This pinion drives the roll axis of a robot's forearm. It sits on a servo motor's shaft and turns in grease.

Measured from the motor's flange face:
- Shaft 19 mm across, 35 mm long, with a 6 mm wide key standing 2.5 mm above it.
- The motor's centring rim reaches 6 mm.
- The mating gear has module 2, 66 teeth and a 20° pressure angle. Its teeth lie between 22 and 40 mm, and the shafts are 93 mm apart.

The motor is fitted with the pinion already on it, through a 70 mm bore. Torque peaks at about 10 N m in both directions, and speed reaches 3,060 rpm. The pinion must not creep along the shaft. We make 200 a year.

The centre distance settles the tooth count: 2 × 93 / 2 − 66 = 27. The tip circle is then 58 mm and passes the 70 mm bore.

Ten newton metres at a 27 mm radius is 370 N on the teeth, only about 29 MPa at the root over 18 mm of width. Wear under constant reversal matters more than strength, so I choose 16MnCr5, hobbed and case-hardened, with the bore ground afterwards. The teeth are 19 mm wide, 1 mm more than the gear's, so an axial error of up to 1 mm away from the motor doesn't shorten the contact. They are thinned by 0.12 mm for backlash.

A 38 mm hub, 13 mm long, starts 8 mm from the flange and clears the centring rim by 2 mm. It leaves at least 6.3 mm of wall over the keyway. An M5 set screw, a quarter turn from the key, stops the pinion creeping.

CAD program (CadQuery, mm):

```python
"""Roll pinion. z = 0 is the hub's end, 8 mm from the motor's flange face, and z points away from the motor."""

import math
import cadquery as cq

KEY = {12: (4, 4, 2.5), 19: (6, 6, 3.5), 24: (8, 7, 4), 25: (6, 4, 2.5), 32: (10, 8, 5), 35: (10, 8, 5), 40: (6, 4, 2.5)}  # by shaft: wide, high, sunk
LEAD_IN = 1  # the pinion's edges are chamfered by half of this

SMALL_MOTOR_SHAFT = 19  # 1 kW, 3.2 N m
ROLL_MODULE = 2
ROLL_PINION_TEETH = 27


class Spur:
    """A spur wheel with its hub from z = 0 and its teeth above."""

    def __init__(self, module, teeth, wide, hub_d, hub, bore, lead=LEAD_IN / 2):
        self.module = module
        self.teeth = teeth
        self.wide = wide
        self.hub_d = hub_d
        self.hub = hub
        self.bore = bore
        self.lead = lead


BACKLASH = 0.12
ROLL_PINION_SIZE = Spur(ROLL_MODULE, ROLL_PINION_TEETH, 19, 38, 13, SMALL_MOTOR_SHAFT)
SET_SCREW = {12: (4, 6), 19: (5, 8), 25: (5, 8), 32: (6, 10), 35: (6, 10), 40: (6, 10)}  # by shaft: thread, length


def keyway_to(bore):
    wide, high, sunk = KEY[bore]
    return bore / 2 + high - sunk + 0.3


def teeth(size):
    """The outline of an involute spur wheel of 20 degrees, with a tooth on +x."""
    m, count = size.module, size.teeth
    pitch, base = m * count / 2, m * count / 2 * math.cos(math.radians(20))

    def involute(r):
        a = math.acos(min(base / r, 1))
        return math.tan(a) - a

    def half(r):
        return (math.pi * m / 2 - BACKLASH) / (2 * pitch) + involute(pitch) - involute(r)

    root, tip = pitch - 1.25 * m, pitch + m
    low = max(base, root + 0.3 * m)
    gap, foot = math.pi / count, half(low) + 0.2 * m / root

    sketch = cq.Workplane("XY", origin=(0, 0, size.hub)).moveTo(root * math.cos(foot), -root * math.sin(foot))
    for k in range(count):
        def at(r, a):
            angle = a + 2 * math.pi * k / count
            return r * math.cos(angle), r * math.sin(angle)

        sketch = (
            sketch.lineTo(*at(low, -half(low)))
            .threePointArc(at(pitch, -half(pitch)), at(tip, -half(tip)))
            .threePointArc(at(tip, 0), at(tip, half(tip)))
            .threePointArc(at(pitch, half(pitch)), at(low, half(low)))
            .lineTo(*at(root, foot))
            .threePointArc(at(root, gap), at(root, 2 * gap - foot))
        )
    return sketch.close()


def blank_profile(size):
    """The turned blank of a spur wheel."""
    tip, top, bore, c = size.module * (size.teeth / 2 + 1), size.hub + size.wide, size.bore / 2, LEAD_IN / 2
    hub = [(size.hub_d / 2 - size.lead, 0), (size.hub_d / 2, size.lead), (size.hub_d / 2, size.hub)]
    return [(bore, c), (bore + c, 0), *hub, (tip - c, size.hub), (tip, size.hub + c), (tip, top - c), (tip - c, top), (bore + c, top), (bore, top - c)]


size = ROLL_PINION_SIZE

top = size.hub + size.wide
blank = cq.Workplane("XZ").polyline(blank_profile(size)).close().revolve(360, (0, 0, 0), (0, 1, 0))
gaps = teeth(size).moveTo(0, 0).circle(size.module * (size.teeth / 2 + 2)).extrude(size.wide)
keyway = cq.Workplane("XY").box(keyway_to(size.bore), KEY[size.bore][0], top, centered=(False, True, False))
set_hole = (
    cq.Workplane("XZ", origin=(0, 0, size.hub / 2))
    .circle(SET_SCREW[size.bore][0] / 2)
    .extrude(-(size.hub_d / 2 + 1))
)

result = blank.cut(gaps).cut(keyway).cut(set_hole)
```
